On a moving slide, one strand of a toothed belt 6 mm wide lies flat against a clamp arm, whose face is 16 mm long and 15 mm high. Two M2.5 threads in that face lie above and below the belt, 10.4 mm apart. We need the loose piece that presses the belt against the arm, so that a pull of 50 N does not shift it. The belt's other strand runs 12 mm away. The slide reverses all day at up to 350 mm/s, and the fitter sets the belt's position by hand; 450 a year.

To hold 50 N by friction on two faces at 0.3 takes 50 / 0.6 = 83 N of clamping, which two M2.5 screws give easily. The piece must stay flat between them. With 200 N in the middle of the 10.4 mm span, a plate 14 mm wide and 1.5 mm thick sees 200 x 10.4 / 4 / 5.25 = 99 MPa. Stainless 304 stands that and needs no coat. But 200 N is only 100 N a screw, or 0.2 x 100 x 2.5 = 50 Nmm of torque. At a usual 0.35 Nm the two screws would press with 1400 N, and the same sum gives 693 MPa, against a yield point of about 205 MPa: the plate would bend. So the fitter tightens them with a torque driver to 0.05 Nm, and thread locker keeps them there. The belt then holds 200 x 0.6 = 120 N.

So it is a flat laser-cut plate, 14 x 18 mm, with two 2.9 mm holes. The screws pass about 1 mm clear of the belt's edges and keep it in the middle. With its screw heads the plate takes about 3 mm of the 12 mm to the other strand.

The corners are rounded to 2 mm and the blanks are tumbled, because a laser burr would cut into the belt.

The model, in OpenSCAD:

```openscad
// Belt cap.

$fn = 96;

CLEAR_2_5 = 2.9;
SHEET = 1.5;
CLAMP_H = 15;
CLAMP_SCREW_Z = [-5.2, 5.2];

module belt_cap() {
    linear_extrude(SHEET)
        difference() {
            offset(r = 2)
                square([14 - 2 * 2, CLAMP_H + 3 - 2 * 2], center = true);
            for (z = CLAMP_SCREW_Z)
                translate([0, z])
                    circle(d = CLEAR_2_5);
        }
}

belt_cap();
```
